At the back of a spring-loaded locking pin, this part closes the barrel, holds the spring in and limits the pull. The barrel is 25 mm across and has an M16 × 1.5 thread, 8 mm deep, in its end face. An 8 mm rod passes out through the part to a knob, whose underside rests 6 mm beyond that face. Inside, the rod steps up to 9 mm, and this step must strike the part after 10 mm of travel, 8 mm below the barrel's face. The spring presses on it with about 19 N at rest and 46 N when drawn, and users tug hard on the knob. It must unscrew for service. 600 a year, indoors.

The forces are light, so ease of machining chooses the material: free-cutting steel 11SMnPb30, turned from 22 mm hexagon bar. The bar's own flats take the spanner, so nothing needs milling. Zinc plating protects it.

The head is 5 mm thick and leaves 1 mm under the knob. The M16 × 1.5 spigot is 8 mm long; its end face carries the spring and meets the rod's step, which sets the 10 mm travel. A relief groove of 13.8 mm diameter and 2.5 mm width under the head lets the thread finish cleanly, so the head seats flat on the barrel and that stop position repeats.

The bore is 8.2 mm. It guides the 8 mm rod with 0.2 mm of play, yet is too small for the 9 mm step, so the pin can't be pulled out. A 1 mm chamfer starts the thread.

The part in OpenSCAD (millimetres):

```openscad
// Pin cap.

$fn = 96;

PIN_THREAD = 16;
PIN_THREAD_L = 8;
PIN_CAP_T = 5;
PIN_CAP_FLATS = 22;
PIN_ROD_D = 8;
PIN_PLAY = 0.2;
RELIEF_D = 13.8;
RELIEF_L = 2.5;
CHAMFER = 1;

eps = 0.01;

module head() {
    cylinder(h = PIN_CAP_T, d = PIN_CAP_FLATS / cos(30), $fn = 6);
}

module shank() {
    rotate_extrude()
        polygon([
            [0, -PIN_THREAD_L],
            [PIN_THREAD / 2 - CHAMFER, -PIN_THREAD_L],
            [PIN_THREAD / 2, -PIN_THREAD_L + CHAMFER],
            [PIN_THREAD / 2, -RELIEF_L],
            [RELIEF_D / 2, -RELIEF_L],  // thread relief
            [RELIEF_D / 2, eps],
            [0, eps]
        ]);
}

difference() {
    union() {
        head();
        shank();
    }
    translate([0, 0, -PIN_THREAD_L - eps])
        cylinder(h = PIN_THREAD_L + PIN_CAP_T + 2 * eps, d = PIN_ROD_D + PIN_PLAY);
}
```
